This fitting joins an air hose to a port on a pump's handle. Users move it between two identical ports by hand, and it must not come off by a twist alone. Distances are from the port's floor, outwards.

- Port: bore 21.1 mm, widening 0.6° per side, mouth at 18 mm. Two keyways, 6.8 mm wide and 26.2 mm across, lead in. After a 45° turn, two opposite pockets, 6.4 mm wide, have their outer wall at 13 mm. On the way there, nibs narrow the passage to between 7.5 and 11.8 mm.
- Seal: a rubber sleeve, 19 mm outside, 15 mm inside and 8.5 mm long, to be squeezed by 1 mm against the floor.
- Hose: a plain cuff, 19.7 mm bore, 23.5 mm outside, 28 mm deep.

The hose may be pulled straight out with 250 N. Air flows either way at up to 1.35 litres a second; pressure reaches 1 bar. Sand and salt water are normal. 50,000 a year.

The port dictates a bayonet. I mould it in polypropylene, with two side cores for the bore and the seal's seat.

The two lugs are 6 mm wide, 4 mm long and 25.4 mm over their tips. One corner of each has a 1.2 mm chamfer that leads it over the nib. The heel is square, so once the sleeve has pressed the lug back into its pocket, it must be pushed in again before it will turn. At 250 N the flats that bear, about 4.8 × 2 mm each, see some 13 MPa, which polypropylene stands for a short pull.

A spigot, 15.3 mm in diameter and 6 mm long, holds the sleeve, and the 21 mm collar behind it does the squeezing. The spigot ends 1.5 mm short of the floor, which leaves the travel for unlocking.

For the hose there is a 20 mm tail with two barbs of 0.3 mm, behind a 22.5 mm stop. The bore is 12.5 mm at its narrowest, 123 mm², so it hardly slows the air.

The part in CadQuery (millimetres):

```python
"""Hose connector. Straight, so that the hose leaves the handle level and arches down in front of it.

Z runs outwards from the collar's face, which sits 7.5 mm from the port's floor.
PORT_FLOOR, PORT_END and LUG_Y count from the middle of the handle, 14 mm behind that floor.
"""

from math import radians, tan
import cadquery as cq

WALL, DRAFT = 2.5, 0.6
PORT_END = 32
PORT_FLOOR = 14
LUG_Y, LUG_W, LUG_L, LUG_TIP = 25, 6, 4, 12.7
LOCK_PUSH = 1.5
NIB = 1.2
SLEEVE_L = 8.5
SLEEVE_SQUEEZE = 1
COLLAR_D, SPIGOT_D, SPIGOT_BORE = 21, 15.3, 12.5
FITTING_D = 20
TAIL_L, TAIL_WALL, BARB, BARBS_AT = 26, 2, 0.3, (9, 18)
CUFF_AT, CUFF_STOP_D = 36, 22.5
CONNECTOR_Y = PORT_FLOOR + SLEEVE_L - SLEEVE_SQUEEZE


def lean(length):
    """What the draft takes off a side over this length."""
    return length * tan(radians(DRAFT))


def hose_tail(z, way):  # outline of a barbed tail, from the cuff's edge at z to its tip
    r = FITTING_D / 2
    barbs = [point for at in BARBS_AT for point in ((r, at), (r + BARB, at + BARB), (r, at + 5))]
    return [(radius, z + way * along) for radius, along in ((r, 0), *barbs, (r - 0.6, TAIL_L))]


r, collar, stop, bore = FITTING_D / 2, COLLAR_D / 2, CUFF_STOP_D / 2, FITTING_D / 2 - TAIL_WALL
nose, depth = PORT_FLOOR + LOCK_PUSH - CONNECTOR_Y, PORT_END - CONNECTOR_Y
outline = [
    (SPIGOT_BORE / 2, nose), (SPIGOT_D / 2 - 0.4, nose), (SPIGOT_D / 2, nose + 1), (SPIGOT_D / 2 + 0.1, 0), (collar - 0.3, 0),
    (collar, 0.5), (collar, depth), (r, depth + 1), (r, CUFF_AT - WALL - 1), (stop, CUFF_AT - WALL), (stop, CUFF_AT),
    *hose_tail(CUFF_AT, 1), (bore, CUFF_AT + TAIL_L), (bore - lean(CUFF_AT + TAIL_L), 3), (SPIGOT_BORE / 2 + lean(-nose), 0),
]
connector = cq.Workplane("XZ").polyline(outline).close().revolve(360, (0, 0, 0), (0, 1, 0))

# lugs, with a lead-in that rides over the nib and a square heel
lug = (
    cq.Workplane("XZ", origin=(0, LUG_TIP + 1, LUG_Y - CONNECTOR_Y))
    .rect(LUG_W, LUG_L)
    .extrude(LUG_TIP - r + 2)
    .edges("|Y").edges(">X").edges(">Z")
    .chamfer(NIB)
)
connector = (
    connector.union(lug)
    .union(lug.rotate((0, 0, 0), (0, 0, 1), 180))
    .edges().filter(lambda e: r < abs(e.Center().y) < collar)  # where the lugs meet the collar
    .fillet(0.3)
)

result = connector.intersect(cq.Workplane("XY").cylinder(3 * (CUFF_AT + TAIL_L), LUG_TIP))
```
